Design the upright that joins deck and side plate on a two-part roller: one on each side of both halves, 2,000 a year. Positions are (distance from the centre joint, height above ground).

The deck, 10 thick with its underside at 556, butts against your inner face. The side plate lies on your outer face, with a drum arch of radius 290 about (500, 262.5), and nothing of yours may show in it. It stops 267 from the joint in front and 258 behind; nearer the joint the bulkhead lies on that face, held by the bolts at 241. Stay below 840.

M10 bolts come from outside at (241, 457), (241, 603), (241, 814), (283, 497), (566, 603), (598, 603), (778, 425) and (778, 449). The front half adds (294, 603) and (294, 814), the rear half (274, 603) and (274, 814). A gas strut's M8 stud sits at (524, 589) in front and (524, 699) behind.

Through the bolts at 241 a crane lifts with 7.1 kN, or a lock pulls lengthwise with 10.7 kN at height 682. Expect mud.

The two halves differ in only three hole positions, so one plate carries both patterns: twelve M10 threads and two M8. It is flat and tapped right through, so it also serves left and right. One drawing covers all 2,000.

It is laser-cut from 10 mm S355, which gives an M10 bolt one diameter of thread without welded nuts. Threads are cut after welding, when the plate has stopped moving.

The outline is a strip along the deck with metal only where something bolts on: a post up to 834 at the joint end, a finger to 718 for the strut, a low tab, and a leg down to 406. The arch is cut at radius 292, 2 behind the side plate's edge. Over its top a strip 28 high remains, backed by the deck.

At height 603 the post is about 107 wide less three holes. The lock's 10.7 kN, 79 higher, bends it there with 0.85 kN m, or about 54 MPa; the crane's 7.1 kN, about 34 off the post's middle, gives 25.

CAD program (CadQuery, mm):

```python
"""Side rail. Inside each side plate, tapped for the bolts of either half."""

import cadquery as cq

FRONT = 1
REAR = -1
END = 990  # from the joint to either end
AXLE_Y = 500
AXLE_Z = 262.5
SEAM = {FRONT: 267, REAR: 258}  # where side plate and bulkhead meet
ARCH_R = 290
WAIST = {FRONT: [(END, 624), (826, 624), (781, 746), (660, 783), (535, 810), (400, 832), (SEAM[FRONT], 847)],
         REAR: [(END, 734), (538, 734), (417, 861), (SEAM[REAR], 861)]}
SEAM_BOLT_Y, SEAM_BOLT_Z = {FRONT: 294, REAR: 274}, (603, 814)
SIDE_BOLTS = [(283, 497), (566, 603), (598, 603), (778, 425), (778, 449)]
FLANK_BOLTS = [(241, 457), (241, 603), (241, 814)]
DECK_T = 10
RAIL_T = 10
DECK_Z = 556
DECK_TOP = DECK_Z + DECK_T
HINGE_Y = END + 2
HINGE_RISE = 12
STRUT_FOOT = (468, -47)


def holes(d, points):
    """Round holes through the rail, as a body to cut."""
    return cq.Workplane("XY").pushPoints(points).circle(d / 2).extrude(RAIL_T)


def box_outline(xs, ys):
    return [(xs[0], ys[0]), (xs[1], ys[0]), (xs[1], ys[1]), (xs[0], ys[1])]


def hinge_z(half):
    return WAIST[half][0][1] + HINGE_RISE


def from_hinge(half, point):
    return HINGE_Y - point[0], hinge_z(half) + point[1]


def side_bolts(half):
    return [*[(SEAM_BOLT_Y[half], z) for z in SEAM_BOLT_Z], *SIDE_BOLTS]


outline = [(220, 437), (262, 437), (330, 540), (700, 540), (758, 440), (758, 406), (798, 406), (798, DECK_TOP + 16), (640, DECK_TOP + 16), (615, 623),
           (548, 623), (544, 718), (504, 718), (490, DECK_TOP + 16), (340, DECK_TOP + 16), (314, 623), (314, 834), (220, 834)]
deck_edge = cq.Workplane("XY").polyline(box_outline((330, 700), (DECK_Z - 2, DECK_TOP))).close().extrude(RAIL_T)
rail = (
    cq.Workplane("XY")
    .polyline(outline).close()
    .extrude(RAIL_T)
    .edges("|Z").fillet(8)
    .cut(holes(2 * ARCH_R + 4, [(AXLE_Y, AXLE_Z)]))
    .union(deck_edge)
    .cut(holes(10, sorted({*side_bolts(FRONT), *side_bolts(REAR), *FLANK_BOLTS})))
    .cut(holes(8, [from_hinge(half, STRUT_FOOT) for half in (FRONT, REAR)]))
)

result = rail
```
